The exhaust line of a culture vessel parts at a sanitary clamp joint, and both sides end in this flange. From its sealing face: the clamp grips a 25 mm rim whose back slopes at 20 degrees, starting 3.6 mm behind the face, and its jaws reach in to 18 mm diameter. The gasket has a round bead 3 mm thick on a 20.2 mm circle. The flange is joined for good to a 316L tube, 12.7 mm outside with a 1.2 mm wall. Moist gas at up to 0.7 bar and steam at 121 °C pass through, and condensate runs back into the culture. With two in each system, 600 are made a year.

Clamp and gasket fix the rim; what remains is how the flange meets the tube. It is turned from 316L bar, the tube's own steel, so the two can be TIG-welded, and then electropolished.

The bore is 10.3 mm, the same as the tube's. Behind the sloped back a hub runs on to 9 mm from the face. At 12.7 mm diameter its wall is 1.2 mm, equal to the tube's, so both melt evenly. It also leaves 2.65 mm all round inside the clamp's jaws. The tube is butt-welded to the hub's end through the full wall, with argon inside; the two are held in line while they are tacked.

A 12.8 mm bore that slides over the tube would line the two up by itself, but is not fit for a culture. With the weld at the hub's end, a gap of 0.05 mm all round and 9 mm deep would stay open at the sealing face, where condensate can lodge, foul and run back into the vessel. For the butt weld, the designer of the tubes on both sides is asked to end each one 9 mm behind its flange's sealing face, 9 mm shorter than a tube that runs through to it.

The gasket groove has a radius of 1.6 mm for the bead's 1.5 mm and is 0.8 mm deep. It holds the gasket central while the clamp is closed. A flat of 1 mm remains outside the groove and 3.6 mm inside it.

The part in FreeCAD (millimetres):

```python
"""Clamp flange."""

import FreeCAD as App
import Part
from FreeCAD import Vector
from math import radians, tan


def turned(*points):
    """Revolves corners (diameter, z) about z."""
    corners = [Vector(d / 2, 0, z) for d, z in points]
    profile = Part.Face(Part.makePolygon(corners + corners[:1]))
    return profile.revolve(Vector(0, 0, 0), Vector(0, 0, 1), 360)


BEAD_D, BEAD_R, BEAD_DEPTH = 20.2, 1.6, 0.8


def clamp_flange_blank():
    # tri-clamp 25; bore and hub have the tube's own sizes, for a butt weld
    return turned((10.3, 0), (25, 0), (25, -3.6), (12.7, -3.6 - 6.15 * tan(radians(20))), (12.7, -9), (10.3, -9))


disc = clamp_flange_blank()
bead = Part.makeTorus(BEAD_D / 2, BEAD_R, Vector(0, 0, BEAD_R - BEAD_DEPTH))

result = disc.cut(bead)
Part.show(result)
```
